Datum: centre of the top face.

- Closes the vacuum chamber of a carton gripper from above and carries the gripper's guides and ejector bar.
- Below: gasketed frame, 600 × 400 mm, corners R10, rim 17 mm wide. Ribs 12 mm wide stand in from the rim: along x = 0 and x = ±120 to 16 mm round ends at y = ±70, and along y = ±70 to x = ±224. M5 screws pass at (±60, ±190), (±180, ±190), (±290, ±190), (±290, ±70), (0, ±70) and (±120, ±70).
- Four rod feet at (±150, ±100): pilot 25 mm, 3 mm long; M5 screws on a 36 mm square.
- Ejector bar, 110 mm wide and 482 mm long over its caps, seated metal to metal: suction port 80 × 30 mm at (155, 0); blow-off port 6 mm at (-233.3, 0); M4 screws at (±70, ±42.5), (±210, ±42.5) and (-233.3, ±42.5).
- Load: vacuum below, 60 kPa with half of the gripper's cups covered and deeper with all, so reckon with a full 100 kPa; 170 N pull at each foot.
- It hangs from the arm, so mass counts.
- 100 a year.

Threads and seals need depth, and the mass has to stay low. So the lid is 12 mm 6061 plate, pocketed 9 mm deep from below. The largest pocket is 128 × 124 mm. Its 3 mm skin sees about 0.31 × 0.1 × 124² / 3² = 53 MPa, low for 6061-T6.

Metal stays full under the rim, the screws, the feet and both port seals. The pockets' 9 mm corners suit a stout cutter.

Every thread for feet and bar is blind. The M5 holes end 0.8 mm above the underside, drill point included, so no screw opens a leak into the chamber.

The bar seats on metal, so each port gets an O-ring in a groove: 2.3 mm deep for a 3 mm cord round the suction port, 1.2 mm for a 1.5 mm cord at the blow-off port. The feet's recesses are 3.5 mm deep, so the pilots never bottom. They are bored in one set-up, because they place the guide rods.

The model, in CadQuery:

```python
"""Plenum lid. The bar seats on it metal to metal, over a ring in a groove at each port.

The origin is the centre of the underside; the top face, the brief's datum, lies at z = 12.
"""

import cadquery as cq

M4, M5 = (4, 0.7, 3.3), (5, 0.8, 4.2)  # d, pitch, core
CLEAR = {M5: 5.5}
RUN_ON = 2  # pitches of core hole under a blind thread
DRILL_POINT = 0.3  # height of a 118 degree point, in diameters
LEAD_IN = 0.5
GASKET_GAP = 0.8
PLATE_L, PLATE_W, PLATE_R = 600, 400, 10
LID_T = 12
RIM_SCREW_EDGE, RIM_SCREW_X = 10, (60, 180)
MID_SCREW_X, MID_SCREW_Y = 120, 70
RIB_W = 12
RIB_END_D = 16
POCKET_DEPTH, POCKET_R, POCKET_EDGE, FOOT_PAD = 9, 9, 18, 30
PORT_PAD, CAP_PAD = 28, 4  # the lid stays solid under both port seals
PORT_LAND = 4
PORT_GROOVE_W = 4
PORT_GROOVE_DEPTH = 2.3
BLOW_GROOVE_W = 2  # round the blow-off port
ROD_X, ROD_Y = 150, 100
FOOT_SCREW_PITCH = 36
FOOT_TAP = 8.3
FOOT_PILOT_D = 25
FOOT_RECESS = 3.5
BAR_L = 450
CAP_T = 15
BAR_SCREW_X, BAR_SCREW_Y, BAR_SCREW_TAP = (70, 210), 42.5, 8.1
SUCTION_X, SUCTION_L, SUCTION_W = 155, 80, 30
VALVE_RING_BORE, VALVE_CORD, VALVE_SQUEEZE = 8, 1.5, 0.3
CAP_X = BAR_L / 2 + GASKET_GAP
CAP_MID = CAP_X + CAP_T / 2


def both(xs, ys):
    """Places mirrored about both axes."""
    return sorted({(i * x, j * y) for x in xs for y in ys for i in (-1, 1) for j in (-1, 1)})


def around(centres, pattern):
    return [(x + u, y + v) for x, y in centres for u, v in pattern]


def between(x0, x1, y0, y1):
    return (x0 + x1) / 2, (y0 + y1) / 2, x1 - x0, y1 - y0


RIM_X, RIM_Y = PLATE_L / 2 - RIM_SCREW_EDGE, PLATE_W / 2 - RIM_SCREW_EDGE
MID_SCREWS = both((0, MID_SCREW_X), (MID_SCREW_Y,))
PLENUM_SCREWS = both((*RIM_SCREW_X, RIM_X), (RIM_Y,)) + both((RIM_X,), (MID_SCREW_Y,)) + MID_SCREWS
RODS = both((ROD_X,), (ROD_Y,))
FOOT_HOLES = both((FOOT_SCREW_PITCH / 2,), (FOOT_SCREW_PITCH / 2,))
BAR_SCREWS = both(BAR_SCREW_X, (BAR_SCREW_Y,))
BLOW_PORT = (-CAP_MID, 0)
HOLD_DOWNS = [(-CAP_MID, y) for _, y in both((0,), (BAR_SCREW_Y,))]  # draw the exhaust cap onto the blow-off port's ring
POCKET_X, POCKET_Y, RIB_HALF = PLATE_L / 2 - POCKET_EDGE, PLATE_W / 2 - POCKET_EDGE, RIB_W / 2
BAND_IN, BAND_OUT = MID_SCREW_Y - RIB_END_D / 2, MID_SCREW_Y + RIB_END_D / 2
LID_POCKETS = [  # x, y, length, width; each is mirrored about both axes
    between(RIB_HALF - BAR_SCREW_X[0], BAR_SCREW_X[0] - RIB_HALF, -BAND_IN, BAND_IN),
    between(BAR_SCREW_X[0] + RIB_HALF, BAR_SCREW_X[1] - RIB_HALF, PORT_PAD, BAND_IN),
    between(BAR_L / 2 + CAP_T + CAP_PAD, POCKET_X, -BAND_IN, BAND_IN),
    between(RIB_HALF, MID_SCREW_X - RIB_HALF, BAND_OUT, POCKET_Y),
    between(MID_SCREW_X + RIB_HALF, ROD_X + FOOT_PAD - RIB_HALF, ROD_Y + FOOT_PAD, POCKET_Y),
    between(ROD_X + FOOT_PAD, POCKET_X, BAND_OUT, POCKET_Y),
]


def turned(points):
    """A cutter turned about the z axis from its half profile."""
    return cq.Workplane("XZ").polyline(points).close().revolve(360, (0, 0), (0, 1)).val()


def tapped(thread, depth):
    d, pitch, core = thread
    core_depth = depth + RUN_ON * pitch
    return turned([
        (0, 0),
        (d / 2, 0),
        (d / 2, -depth),
        (core / 2, -depth),
        (core / 2, -core_depth),
        (0, -core_depth - DRILL_POINT * core),
    ])


def led_in(d, depth):
    return turned([(0, 0), (d / 2 + LEAD_IN, 0), (d / 2, -LEAD_IN), (d / 2, -depth), (0, -depth)])


def port_track(out):
    """Length and width of the outline that lies so far outside the land round the suction port."""
    return SUCTION_L + 2 * (PORT_LAND + out), SUCTION_W + 2 * (PORT_LAND + out)


lid = cq.Workplane("XY").rect(PLATE_L, PLATE_W).extrude(LID_T).edges("|Z").fillet(PLATE_R)

for x, y, length, width in LID_POCKETS:
    lid = lid.cut(
        cq.Workplane("XY")
        .pushPoints(both((x,), (y,)))
        .rect(length, width)
        .extrude(POCKET_DEPTH)
        .edges("|Z")
        .fillet(POCKET_R)
    )

foot_pilot = led_in(FOOT_PILOT_D, FOOT_RECESS)
foot_thread = tapped(M5, FOOT_TAP)
bar_thread = tapped(M4, BAR_SCREW_TAP)

lid = (
    lid.copyWorkplane(cq.Workplane("XY", origin=(0, 0, LID_T)))
    .pushPoints([(SUCTION_X, 0)])
    .slot2D(SUCTION_L, SUCTION_W)
    .cutBlind(-LID_T)
    .pushPoints([(SUCTION_X, 0)])
    .slot2D(*port_track(PORT_GROOVE_W))
    .pushPoints([(SUCTION_X, 0)])
    .slot2D(*port_track(0))
    .cutBlind(-PORT_GROOVE_DEPTH)
    .pushPoints([BLOW_PORT])
    .circle(VALVE_RING_BORE / 2 + BLOW_GROOVE_W)
    .circle(VALVE_RING_BORE / 2)
    .cutBlind(VALVE_SQUEEZE - VALVE_CORD)
    .pushPoints([*PLENUM_SCREWS, BLOW_PORT])
    .hole(CLEAR[M5])
    .pushPoints(RODS)
    .cutEach(lambda loc: foot_pilot.moved(loc), True)
    .pushPoints(around(RODS, FOOT_HOLES))
    .cutEach(lambda loc: foot_thread.moved(loc), True)
    .pushPoints(BAR_SCREWS + HOLD_DOWNS)
    .cutEach(lambda loc: bar_thread.moved(loc), True)
)

result = lid
```
